A field robot's body needs a floor and two long sides, 620 mm long, to carry its load platform. Datum: centre of the floor's underside, x along, y across, z up. The wheel hubs leave 421 mm across; the platform's frame tops out at z 270.5. Wheel mounts at (±240, ±174) each clamp the floor under a 10 mm threaded plate with four M10 bolts on 44 × 34 mm, bringing 2.5 kN and 118 N m. The 2.5 kN acts at the tyre's middle, 115.5 mm further out. The plates are welded to two 30 × 40 × 2 mm S235 tubes, 40 mm high, which cross the body from side to side at x ±240.

The floor takes 16 mm sockets at (±205, ±38), a 12 mm drain at (−150, 0), 4.8 mm screws at x ±68.5, y −162, −22 and 118, and M4 screws at (±26, 184). Both sides take M5 screws at x ±137, z 115 and 145. The −y side takes a 142 × 188 mm door centred at z 115, M4 hinge screws at x 0 and ±40, z 13, and a 12 mm socket at x 45, z 236. Mud and rain; 100 a year.

Floor and sides come from one 2 mm S235 blank, laser-cut and folded twice. That leaves no seam along the wet lower edges, and at 100 a year it needs no press tool. The channel is 416 mm wide, so each hub keeps 2.5 mm from the side. Its ends stay open for the end walls, which are welded in.

Two millimetres is enough at the wheel mounts because the cross tubes, not the floor, carry the bending. 2.5 kN at 115.5 mm makes 289 N m, and even the floor's whole 620 mm length would yield at 97 N m. In a tube, with a section modulus of 2.75 cm³, it makes 105 MPa against S235's 235. The 10 mm plates spread the bolts' load and pass it to the tubes, so both must be welded in before a wheel is loaded. The M10 holes are 11 mm, to take up welding error.

The door opening is 144 × 190 mm, leaving 1 mm all round, with 4 mm corners. All holes are cut in the flat with the blank. The tub is powder coated after welding, with the faces under the wheel mounts masked so that the bolts keep their tension.

CAD program (CadQuery, mm):

```python
"""Tub. Here z counts from the ground: the floor's underside, the brief's datum, lies at z 185."""

import cadquery as cq

DECK_Z = 460
DECK_T = 3
WHEELBASE = 480
BODY_L, BODY_W, FLOOR_Z, SHEET = 620, 416, 185, 2
RIVET_NUT_HEAD = 1.5
FRAME_Z = DECK_Z - DECK_T - RIVET_NUT_HEAD
CLEAR = {3: 3.4, 4: 4.5, 5: 5.5, 6: 6.6, 8: 9, 10: 11}  # clearance holes
CLAMP_Y = 174
BOLT_DX = 22
BOLT_DY = 17
MOTOR_SOCKET_X = 205
MOTOR_SOCKET_Y = 38
DRAIN_AT = (-150, 0)
DOOR_W = 142
DOOR_Z0 = 206
DOOR_Z1 = 394
DOOR_GAP = 1
HINGE_Z = DOOR_Z0 - DOOR_GAP / 2
WALL_HINGE_HOLES = [(x, HINGE_Z - 7.5) for x in (-40, 0, 40)]
BATTERY_W = 116
BATTERY_Y = 168
GUIDE_W = 20
GUIDE_Y = -22
GUIDE_PLAY = 0.5
GUIDE_SCREW_Y = [-140, 0, 140]
GUIDE_X = BATTERY_W / 2 + GUIDE_PLAY + GUIDE_W / 2
SOCKET_W = 32
SOCKET_SCREW_X = 26
SOCKET_Y = BATTERY_Y + SOCKET_W / 2
SIDE_SCREW_X, SIDE_SCREW_Z = 137, (300, 330)
STOP_SOCKET_X = 45
STOP_SOCKET_Z = 421
SIDES = (-1, 1)


def channel(length, width, base, tips, t):
    """A U of sheet, bent at one thickness: its back lies at base, and its legs end at tips."""

    def block(w, z, r):
        return (
            cq.Workplane("XY", origin=(0, 0, z))
            .box(length, w, tips - z, centered=(True, True, False))
            .edges("|X and <Z")
            .fillet(r)
        )

    return block(width, base, 2 * t).cut(block(width - 2 * t, base + t, t))


BOLTS = [(x * BOLT_DX, y * BOLT_DY) for x in SIDES for y in SIDES]
CORNERS = [(x, y) for x in SIDES for y in SIDES]
FLOOR_HOLES = ([(x * WHEELBASE / 2 + dx, y * CLAMP_Y + dy, CLEAR[10]) for x, y in CORNERS for dx, dy in BOLTS]
               + [(x * MOTOR_SOCKET_X, y * MOTOR_SOCKET_Y, 16.2) for x, y in CORNERS] + [(*DRAIN_AT, 12.2)]
               + [(x * GUIDE_X, GUIDE_Y + y, CLEAR[5]) for x in SIDES for y in GUIDE_SCREW_Y]
               + [(x * SOCKET_SCREW_X, SOCKET_Y, CLEAR[4]) for x in SIDES])
SIDE_HOLES = [(x * SIDE_SCREW_X, z) for x in SIDES for z in SIDE_SCREW_Z]
DOOR_Z, DOOR_H = (DOOR_Z0 + DOOR_Z1) / 2, DOOR_Z1 - DOOR_Z0


def near_wall_cuts():
    door = (
        cq.Workplane("XZ")
        .center(0, DOOR_Z)
        .rect(DOOR_W + 2 * DOOR_GAP, DOOR_H + 2 * DOOR_GAP)
        .extrude(BODY_W)
        .edges("|Y")
        .fillet(4)
    )
    holes = (
        cq.Workplane("XZ")
        .pushPoints([(STOP_SOCKET_X, STOP_SOCKET_Z)])
        .circle(6.1)
        .extrude(BODY_W)
        .pushPoints(WALL_HINGE_HOLES)
        .circle(CLEAR[4] / 2)
        .extrude(BODY_W)
    )
    return door.union(holes)


tub = channel(BODY_L, BODY_W, FLOOR_Z, FRAME_Z, SHEET)

floor_holes = cq.Workplane("XY", origin=(0, 0, FLOOR_Z))
for x, y, d in FLOOR_HOLES:
    floor_holes = floor_holes.moveTo(x, y).circle(d / 2)
tub = tub.cut(floor_holes.extrude(SHEET))

side_holes = cq.Workplane("XZ").pushPoints(SIDE_HOLES).circle(CLEAR[5] / 2).extrude(BODY_W, both=True)
tub = tub.cut(side_holes)

tub = tub.cut(near_wall_cuts())

result = tub
```
